Two motion detectors in the front sheet of a robot must look 35° outward instead of straight ahead. Each needs a pair of identical spacers, one on either side of the sheet, so that flange and nut both sit square to the tilted barrel. That is four per robot and 80 a year.

Datum: the point where the barrel's axis crosses the middle of the sheet. The sheet is 2 mm thick, with a slot 16.4 × 12.3 mm for the slanted barrel. The detector has an M12 barrel 20 mm long behind a flange 15 mm across. The nut is 15 mm across flats and 3 mm thick, and should have its full thread engaged.

The spacers take only the nut's clamping force. The outer one is visible and is wiped with disinfectant.

A short tube with one square end and one end sawn at 35° is all this needs. The square end takes flange or nut, and the mitre lies on the sheet. I cut it from 6063 tube, 16 mm outside with a 1.5 mm wall, and paint it white. The 13 mm bore passes the M12 barrel with 0.5 mm all round, and the outside is wider than the 15 mm flange.

The barrel's length limits the wedge. At 6.5 mm on the axis, two wedges and the slanted sheet take 2 × 6.5 + 2 / cos 35° = 15.4 mm. The nut brings that to 18.4 of the 20 mm, so its thread is fully engaged.

With this length the short side is still 0.9 mm high, so the saw leaves no knife edge. The long side is 12.1 mm.

The part in FreeCAD (millimetres):

```python
"""Detector wedge. One on each side of the front sheet; z = 0 takes the detector's flange or nut."""

import FreeCAD as App
import Part
from FreeCAD import Vector

SPLAY, WEDGE_D, WEDGE_WALL, WEDGE_L = 35, 16, 1.5, 6.5  # degrees outward; outside diameter, wall, and length on the axis

wedge = Part.makeCylinder(WEDGE_D / 2, 2 * WEDGE_L)
wedge = wedge.cut(Part.makeCylinder(WEDGE_D / 2 - WEDGE_WALL, 2 * WEDGE_L))

# The slanted face rises towards +x; everything above it goes.
above = Part.makeBox(2 * WEDGE_D, 2 * WEDGE_D, WEDGE_D, Vector(-WEDGE_D, -WEDGE_D, 0))
slant = App.Placement(Vector(0, 0, WEDGE_L), App.Rotation(Vector(0, 1, 0), -SPLAY))
wedge = wedge.cut(above.transformed(slant.toMatrix()))

result = wedge
Part.show(result)
```
